A small circuit board senses a magnet on a wheel inside a closed housing. This part carries the board in through the housing's top, and must lift out by hand from above. Heights are from the top face, the rest from the hole's axis.

- Hole: 18 mm, through up to 46 mm of wall; M4 threads 16 mm to the left and 20 to the right
- Board: 12 x 46 x 1.6 mm, upright, its middle 45 mm down, its rear face 4.4 mm in front of the axis; 3.2 mm holes at 27 and 41 mm down, for 2.9 mm tapping screws
- The sensor, 52.6 mm down, and the plug below it stay free
- It must not go in the wrong way round
- The top face ends 25 mm behind the axis
- Greasy air, 5 to 40 °C, no load but handling; 120 a year

Plate, stem and board seat would be three set-ups on a mill. Sintered in PA12 they are one piece without tooling, and the plastic takes tapping screws directly.

The stem is 17.5 mm thick, 0.25 mm clear all round, and 46 mm long. From 21 mm down it is cut flat to carry the board. It ends above the sensor, so sensor and plug hang free. The board's front corners lie 8.5 mm from the axis, and the whole unit passes the hole.

The plate on top is 58 x 34 x 8 mm. Its screw holes follow the unequal threads, so it can be fastened one way round only. The M4 heads are sunk 4.2 mm. A 4 mm groove in one end gives fingertips a hold to pull it out. The pilots for the board's screws are 2.3 mm wide and 9.5 deep.

The part in CadQuery (millimetres):

```python
"""Sensor holder."""

import math
import cadquery as cq

HOLDER_L = 50
HOLDER_W = 34
HOLDER_T = 8
HOLDER_GRIP = 8
HOLDER_SCREW_XS = (-16, 20)  # unequal, so that the holder can be screwed down one way round only
STEM_D = 17.5
STEM_L = 46
STEM_FLAT = 4.4
BOARD_L = 46
BOARD_DROP = 45
BOARD_SCREW_YS = (18, 4)
BOARD_PILOT_D = 2.3
BOARD_PILOT_DEPTH = 9.5
POINT = math.tan(math.radians(31))  # a 118 degree drill point's height over its radius

plate = (
    cq.Workplane("XY", origin=(HOLDER_GRIP / 2, 0, 0))
    .box(HOLDER_L + HOLDER_GRIP, HOLDER_W, HOLDER_T, centered=(True, True, False))
    .edges("|Z")
    .fillet(5)
)

# the groove by which it is lifted out
groove = cq.Workplane("XY", origin=(HOLDER_L / 2, 0, 1.5)).box(
    HOLDER_GRIP, HOLDER_W, HOLDER_T / 2, centered=(False, True, False)
)

stem = cq.Workplane("XY").circle(STEM_D / 2).extrude(-STEM_L).faces("<Z").edges().chamfer(1)

# the board's bed
bed = (
    cq.Workplane("XY", origin=(0, -STEM_FLAT - STEM_D / 2, BOARD_L / 2 - BOARD_DROP + 1))
    .rect(STEM_D, STEM_D)
    .extrude(-STEM_L)
)

holder = plate.cut(groove).union(stem).cut(bed)

# counterbored screw holes
holder = (
    holder.copyWorkplane(cq.Workplane("XY", origin=(0, 0, HOLDER_T)))
    .pushPoints([(x, 0) for x in HOLDER_SCREW_XS])
    .cboreHole(4.5, 8, 4.2)
)

# pilot holes for the board's screws
for y in BOARD_SCREW_YS:
    pilot = (
        cq.Workplane("XY", origin=(0, -STEM_FLAT, y - BOARD_DROP))
        .polyline(
            [
                (0, 0),
                (BOARD_PILOT_D / 2, 0),
                (BOARD_PILOT_D / 2, BOARD_PILOT_DEPTH),
                (0, BOARD_PILOT_DEPTH + POINT * BOARD_PILOT_D / 2),
            ]
        )
        .close()
        .revolve(360, (0, 0, 0), (0, 1, 0))
    )
    holder = holder.cut(pilot)

result = holder
```
